- Links both folding wings of a drone to one sliding block, so that they always move together.
- Datum: centre of the block. The block is 28 mm wide across the craft and 9 mm thick along its travel.
- At each end a link's ball joint is centred 106.5 mm from the datum. Its ball is 8 mm long, with a 3.1 mm bore for an M3 x 16 screw along the bar's axis.
- The bar passes through slots 8 mm high in the body's sides.
- Load: up to 147 N from one link, square to the bar in the worst case, in either direction.
- Travel 116 mm, a few times each flight. Outdoors, dry.
- Five a year.

The bar is a cantilever on each side of the block. From the block's face to the ball is 106.5 - 14 = 92.5 mm, so 147 N makes 13.6 N m. A 6.35 mm round bar has a section modulus of 25 mm³, which gives 541 MPa. High-strength aluminium yields at about 500 MPa, so the bar is 42CrMo4, bought quenched and tempered, with a yield near 900 MPa.

A thicker bar would weaken the block, where this one leaves 1.3 mm on each side. The price is flexibility: the end moves about 2.3 mm at full load.

The bar is bonded into the block. A cross pin would need a hole close to where the bending is greatest. The length is 205 mm, so each ball sits against an end face, and the ends are tapped M3, 9 mm deep. A 5 µm zinc coat protects the steel.

CAD program (FreeCAD, mm):

```python
"""Crossbar. Quenched and tempered bar, bonded in the slider with retaining compound: nothing notches it where it bends most."""

import FreeCAD as App
import Part
from FreeCAD import Vector

BAR_D = 6.35
BALL_X = 106.5
BALL_LENGTH = 8
PITCH = {2: 0.4, 2.5: 0.45, 3: 0.5, 4: 0.7, 5: 0.8, 6: 1}
Z = Vector(0, 0, 1)
BAR_HALF = BALL_X - BALL_LENGTH / 2


def hole(shape, at, way, d, depth):
    return shape.cut(Part.makeCylinder(d / 2, depth, at, way))


def tapped(shape, at, way, d, depth):
    """A blind thread, with its tap drill two pitches deeper."""
    pitch = PITCH[d]
    shape = hole(shape, at, way, d, depth)
    return hole(shape, at, way, d - pitch, depth + 2 * pitch)


ROD_THREAD = 9


def tapped_rod(length):
    rod = Part.makeCylinder(BAR_D / 2, length, Vector(0, 0, -length / 2))
    for side in (-1, 1):
        rod = tapped(rod, Vector(0, 0, side * length / 2), Z * -side, 3, ROD_THREAD)
    return rod


result = tapped_rod(2 * BAR_HALF)
Part.show(result)
```
